Where a robot servo's lead leaves its case, four wires need a guide that grips them and keeps dust out. Datum: the outside of the case's end wall is x = 0, with the inside toward +x; the rear cover closes at z = 0 with a flat rim as thick as the wall.

- Wall: 2 mm thick, with a notch 13.4 mm wide and 8 mm high, open toward the cover.
- Room behind the wall: 17 mm wide, 5.8 mm long, 8 mm high from z = 0, its corners rounded to 2.5 mm. Below z = 0 it is open to the hollow of the cover, 11 mm deep.
- Wires: 1.5, 1.5, 2.2 and 2.2 mm across, 3 mm apart, centred on the notch at z = 2.5.
- Outside, a bracket swings past 39 mm from the output axis, which is 23 mm inside the wall's outer face; the wires must turn down before it.
- Students will tug at the lead. Grease may reach the part.
- It goes in with the wires already through it. 1,000 a year.

Tugs and grease point to a soft part that oil doesn't swell: NBR, moulded in one piece. The mould parts at the flat face under the cover, and a slide with four pins forms the wire holes.

The grip comes from closing the case. The neck in the notch is moulded 9.5 mm high for a space of 8, so the cover squeezes it by 16 % onto the wires. The holes are also narrower than the wires, 1.3 mm for 1.5 and 1.9 for 2.2.

Behind the wall a flange 1.5 mm thick follows the room's rounded corners and overlaps the notch by up to 1.6 mm on each side. It takes a pull on the lead, so that the plug inside doesn't.

Outside, a block 17 mm wide and 13 mm high covers the notch all round its open edges. It stands out only 4.7 mm, which leaves the wires room to turn down before the bracket.

The part in build123d (millimetres):

```python
"""Cable outlet. A rubber block on the end wall, drawn unsqueezed. The origin is on the servo's output axis, at the case's front face: the outside of the end wall is x = -23, and the rear cover closes at z = -41. The rear cover presses its neck onto the wires; its flange behind the wall takes a pull on them."""

from build123d import *

GRID = 38  # pitch of the case's mounting holes, which sets its width
MARGIN = 4
CASE_W = GRID + 2 * MARGIN
NEAR_X = -CASE_W / 2
REAR_SEAM_Z = -41
END_WALL, ENTRY_L, ENTRY_W, ENTRY_R = 2, 5.8, 17, 2.5  # the room behind the cable outlet
OUTLET_L, OUTLET_W, OUTLET_Z, OUTLET_R = 4.7, 17, -28, 0.6
NOTCH_W, NOTCH_Z, FLANGE_T = 13.4, -33, 1.5
NECK_SQUEEZE = 1.5  # of the outlet under the rear cover, 16 %
WIRE_GRIP = 0.14  # the share by which its holes are narrower than the wires
LEAD_Z, LEAD_PITCH = -38.5, 3
LEAD_WIRES = [("red", 1.5), ("orange", 1.5), ("red", 2.2), ("black", 2.2)]  # ways 1 to 4 of the plugs at the lead's two ends: RS485 A, RS485 B, 24 V, ground
LEAD_YS = [(1.5 - k) * LEAD_PITCH for k in range(4)]
LEAD_HOLES = [round(d * (1 - WIRE_GRIP), 1) for _, d in LEAD_WIRES]


def span(x0, x1, width, radius, y=0):
    """A rounded rectangle from x0 to x1."""
    with BuildSketch() as sketch:
        with Locations(((x0 + x1) / 2, y)):
            RectangleRounded(x1 - x0, width, radius)
    return sketch.sketch


def entry_room():
    return span(NEAR_X + END_WALL, NEAR_X + END_WALL + ENTRY_L, ENTRY_W, ENTRY_R)


inside_x = NEAR_X + END_WALL
with BuildPart() as outlet:
    with BuildSketch(Plane.XY.offset(REAR_SEAM_Z)):
        with Locations((NEAR_X - OUTLET_L / 2, 0)):
            Rectangle(OUTLET_L, OUTLET_W)
        fillet(vertices().group_by(Axis.X)[0], OUTLET_R)
    extrude(amount=OUTLET_Z - REAR_SEAM_Z)
    with BuildSketch(Plane.XY.offset(REAR_SEAM_Z)):
        add(entry_room())
        with Locations((inside_x + FLANGE_T, 0)):
            Rectangle(ENTRY_L, ENTRY_W, align=(Align.MIN, Align.CENTER), mode=Mode.SUBTRACT)
        with Locations((NEAR_X, 0)):
            Rectangle(END_WALL + FLANGE_T, NOTCH_W, align=(Align.MIN, Align.CENTER))
    extrude(amount=NOTCH_Z - REAR_SEAM_Z + NECK_SQUEEZE)
    for y, d in zip(LEAD_YS, LEAD_HOLES):
        with Locations(Pos(NEAR_X, y, LEAD_Z) * Rot(0, 90, 0)):
            Hole(d / 2)

result = outlet.part
```
